On a drone's boom end, a motor carrier sits above the tube, and this part closes it from below, grips the tube and cools a speed controller. The tube is 25 mm in diameter and ends 42 mm from the motor's axis; in its underside, 57 mm from that axis, is a 3.1 mm hole. The carrier's flat underside lies 0.3 mm above the tube's axis; it has M3 threads 20.2 mm either side of the motor's axis, and 19.5 mm either side of the tube at 63 mm. The controller, 60 x 25 mm, is centred 11 mm toward the boom, with its base 9 mm below the tube's axis and two M2 threads, 4 mm deep, 21 mm apart. It gives off 15 W in hover, in the rotor's wash and at times in rain. The pod must not turn on the tube under 70 N of thrust. 600 a year are needed.

Heat and clamping both point to metal, so the cap is milled from aluminium 6061-T6 and anodised.

The controller lies flat on a floor 2 mm thick. Below it stand five fins, 2 mm thick and 4 mm high, in the rotor's wash. The slots between them are 5 mm wide, and two lie right under the controller's screws, so the heads sit in them. I estimate a rise of 40 K, still to be tested: 15 W over some 75 cm² of outer surface, at 50 W/m²K in the wash. I count on no help from the carrier, since the motor heats it.

Round the head, the cap meets the carrier metal to metal, which fixes the height. From 12 mm off the motor's axis toward the boom there is a gap of 0.6 mm instead, and the ear screws pull it shut on the tube. Without that gap the halves would touch before they gripped.

The tube's groove runs out in a ball end. That is no firm stop: 1 mm past the tube's end it has closed in by only 0.04 mm, and there the controller begins. An M3 screw through the neck enters a hole in the tube; it sets how far the tube goes in and keeps the pod upright.

Rain that gets in through the 0.6 mm gap collects in the ball end, under the controller. With no way out it would run into the tube, over its 1 mm wall. So a 6 mm hole drains the ball end through the cap's underside, on the centre line and 38.5 mm from the motor's axis. A 3 mm hole could stay shut: a drop hanging in it holds up 10 mm of water, and from the tube's bore to the drop's tip there are only 5 mm (3.5 to the underside, 1.5 for the drop). At 6 mm the drop holds up 5 mm and has 6.5 to bear, so it falls.

CAD program (FreeCAD, mm):

```python
"""Pod cap. The lower half of the clamp, and the controller's heat sink.

The origin lies where the motor's axis crosses the tube's; y runs toward the boom, and z points down.
"""

import math
import FreeCAD as App
import Part
from FreeCAD import Vector

BOOM_D = 25
POD_D = 48
POD_HALF = 15
POD_SPLIT = 0.3
POD_NECK = 72
POD_FILLET = 4
POD_ROUND = 10
POD_EAR, POD_EAR_D, POD_EAR_TOP, POD_ROUND_END, POD_PILOT = (19.5, 63), 9, 5, 36, 3
CAP_DEPTH, CAP_FLOOR, CAP_LAND = 11, 9, 12  # the cap lies on the mount as far as its land; beyond that it clamps the tube
FIN_YS, FIN_GAP, FIN_PITCH, FIN_SLOTS = (-16, 14), 5, 7, 4  # cooling fins under the controller, in the rotor's wash
POD_POCKET = 33
POD_POCKET_R = 8
POD_SCREW_X = 20.2
POD_BAY = (25.6, 63)
POD_BAY_R = 5
TUBE_END, PEG_Y = 42, 57  # a screw through the cap keys the pod to the tube
CAP_DRAIN = (6, 38.5)  # diameter and y; it empties the ball end before water reaches the tube's bore
LIFT_ESC_Y = 11
LIFT_ESC_SCREWS = 21
SIDES = (1, -1)  # left, right
Y = Vector(0, 1, 0)
Z = Vector(0, 0, 1)


def ring(d, count, start=0):
    return [(d / 2 * math.cos(a := math.radians(start + 360 * k / count)), d / 2 * math.sin(a)) for k in range(count)]


def slab(x0, x1, y0, y1, z0, z1):
    return Part.makeBox(x1 - x0, y1 - y0, z1 - z0, Vector(x0, y0, z0))


def rounded_slab(width, length, r, y, z0, z1):
    """A slab centred on (0, y), with its upright edges rounded."""
    block = slab(-width / 2, width / 2, y - length / 2, y + length / 2, z0, z1)
    upright = [e for e in block.Edges if e.BoundBox.ZLength > (z1 - z0) / 2]
    return block.makeFillet(r, upright)


def rod(d, start, along, length):
    return Part.makeCylinder(d / 2, length, Vector(*start), along)


def pod_outline():
    r = POD_D / 2
    ear_x, ear_y = POD_EAR
    ear_r = POD_EAR_D / 2
    blend_x = POD_HALF + POD_FILLET
    # the fillet between the disc and the neck
    bend_y = math.sqrt((r + POD_FILLET) ** 2 - blend_x ** 2)
    join_x, join_y = [c * r / (r + POD_FILLET) for c in (blend_x, bend_y)]
    a = math.atan2(bend_y, blend_x) / 2
    k = POD_FILLET * math.sqrt(0.5)
    low, high = ear_y - ear_r - POD_FILLET, ear_y + ear_r + POD_FILLET

    disc = Part.Arc(Vector(-join_x, join_y, 0), Vector(0, -r, 0), Vector(join_x, join_y, 0)).toShape()
    neck_end = Part.LineSegment(Vector(POD_HALF, POD_NECK, 0), Vector(-POD_HALF, POD_NECK, 0)).toShape()
    flanks = []
    for side in SIDES:
        def arc(*points):
            return Part.Arc(*[Vector(side * x, y, 0) for x, y in points]).toShape()

        def line(*points):
            return Part.LineSegment(*[Vector(side * x, y, 0) for x, y in points]).toShape()

        flanks.append([
            arc((join_x, join_y), (blend_x - POD_FILLET * math.cos(a), bend_y - POD_FILLET * math.sin(a)), (POD_HALF, bend_y)),
            line((POD_HALF, bend_y), (POD_HALF, low)),
            # the ears blend into the neck
            arc((POD_HALF, low), (blend_x - k, low + k), (blend_x, ear_y - ear_r)),
            line((blend_x, ear_y - ear_r), (ear_x, ear_y - ear_r)),
            arc((ear_x, ear_y - ear_r), (ear_x + ear_r, ear_y), (ear_x, ear_y + ear_r)),
            line((ear_x, ear_y + ear_r), (blend_x, ear_y + ear_r)),
            arc((blend_x, ear_y + ear_r), (blend_x - k, high - k), (POD_HALF, high)),
            line((POD_HALF, high), (POD_HALF, POD_NECK)),
        ])
    left, right = flanks
    return Part.Face(Part.Wire([disc, *left, neck_end, *reversed(right)]))


def pod_shoulder():
    """What is taken off each shoulder of the pod's neck to round it."""
    reach = POD_PILOT + POD_ROUND
    k = POD_ROUND * math.sqrt(0.5)
    foot = Vector(POD_PILOT, 0, POD_EAR_TOP)
    crest = Vector(reach, 0, POD_EAR_TOP + POD_ROUND)
    curve = Part.Arc(foot, Vector(reach - k, 0, POD_EAR_TOP + k), crest).toShape()
    rest = Part.makePolygon([
        crest,
        Vector(reach, 0, POD_EAR_TOP + POD_ROUND + 1),
        Vector(0, 0, POD_EAR_TOP + POD_ROUND + 1),
        Vector(0, 0, POD_EAR_TOP),
        foot,
    ])
    profile = Part.Face(Part.Wire([curve] + rest.Edges))
    end = profile.revolve(Vector(0, 0, 0), Vector(0, 0, -1), 180)
    right = profile.extrude(Y * POD_NECK)
    left = profile.mirror(Vector(0, 0, 0), Vector(1, 0, 0)).extrude(Y * POD_NECK)
    return end.multiFuse([right, left]).removeSplitter()


def pod_half(floor, bay_floor, groove_from, face):
    """Half of the clamp on a boom's end: motor axis z, the tube toward +y."""
    half = pod_outline().translated(Vector(0, 0, face)).extrude(Z * (POD_HALF - face))
    for side in SIDES:
        ear_room = slab(-10, 10, -20, 20, 0, 20)
        half = half.cut(ear_room.translated(Vector(side * (POD_HALF + 10), POD_NECK - 10, POD_EAR_TOP)))
        half = half.cut(pod_shoulder().translated(Vector(side * (POD_HALF + POD_PILOT), POD_ROUND_END, 0)))
    half = half.cut(rounded_slab(POD_POCKET, POD_POCKET, POD_POCKET_R, 0, face, floor))
    half = half.cut(rounded_slab(*POD_BAY, POD_BAY_R, LIFT_ESC_Y, face, bay_floor))
    half = half.cut(rod(BOOM_D, (0, groove_from, 0), Y, POD_NECK + 1))
    return half.removeSplitter()


POD_EAR_SCREWS = [(side * POD_EAR[0], POD_EAR[1]) for side in SIDES]
POD_SCREWS = [(side * POD_SCREW_X, 0) for side in SIDES]
CONTROLLER_SCREWS = [(x, LIFT_ESC_Y) for x, _ in ring(LIFT_ESC_SCREWS, 2)]
CAP_HOLES = [(3.4, POD_EAR_SCREWS + POD_SCREWS), (2.4, CONTROLLER_SCREWS), (CAP_DRAIN[0], [(0, CAP_DRAIN[1])])]
FIN_SLOT_XS = [FIN_PITCH * (k - (FIN_SLOTS - 1) / 2) for k in range(FIN_SLOTS)]

front, back = FIN_YS
cap = pod_half(CAP_FLOOR, CAP_FLOOR, TUBE_END, -POD_SPLIT)
cap = cap.cut(slab(-POD_D, POD_D, CAP_LAND, POD_NECK, -POD_SPLIT, POD_SPLIT))

# the groove runs out in a ball end
ball = Part.makeSphere(BOOM_D / 2)
ball.Placement = App.Placement(Vector(0, TUBE_END, 0), App.Rotation(Y, 90))
cap = cap.cut(ball)

# all that isn't neck or fin
top = CAP_DEPTH + POD_HALF
around = slab(-POD_D, POD_D, -POD_NECK, POD_NECK, CAP_DEPTH, top)
around = around.cut(slab(-POD_HALF, POD_HALF, front, front + 2 * POD_NECK, CAP_DEPTH, top))
cap = cap.cut(around)
for x in FIN_SLOT_XS:
    slot = slab(x - FIN_GAP / 2, x + FIN_GAP / 2, 2 * front - back, back, CAP_DEPTH, top)
    slot = slot.fuse(rod(FIN_GAP, (x, back, CAP_DEPTH), Z, POD_HALF)).removeSplitter()
    cap = cap.cut(slot)

cap = cap.cut(rod(3, (0, PEG_Y, 0), Z, POD_HALF))  # M3
for d, places in CAP_HOLES:
    for x, y in places:
        cap = cap.cut(rod(d, (x, y, -POD_HALF), Z, 3 * POD_HALF))

result = cap.removeSplitter()
Part.show(result)
```
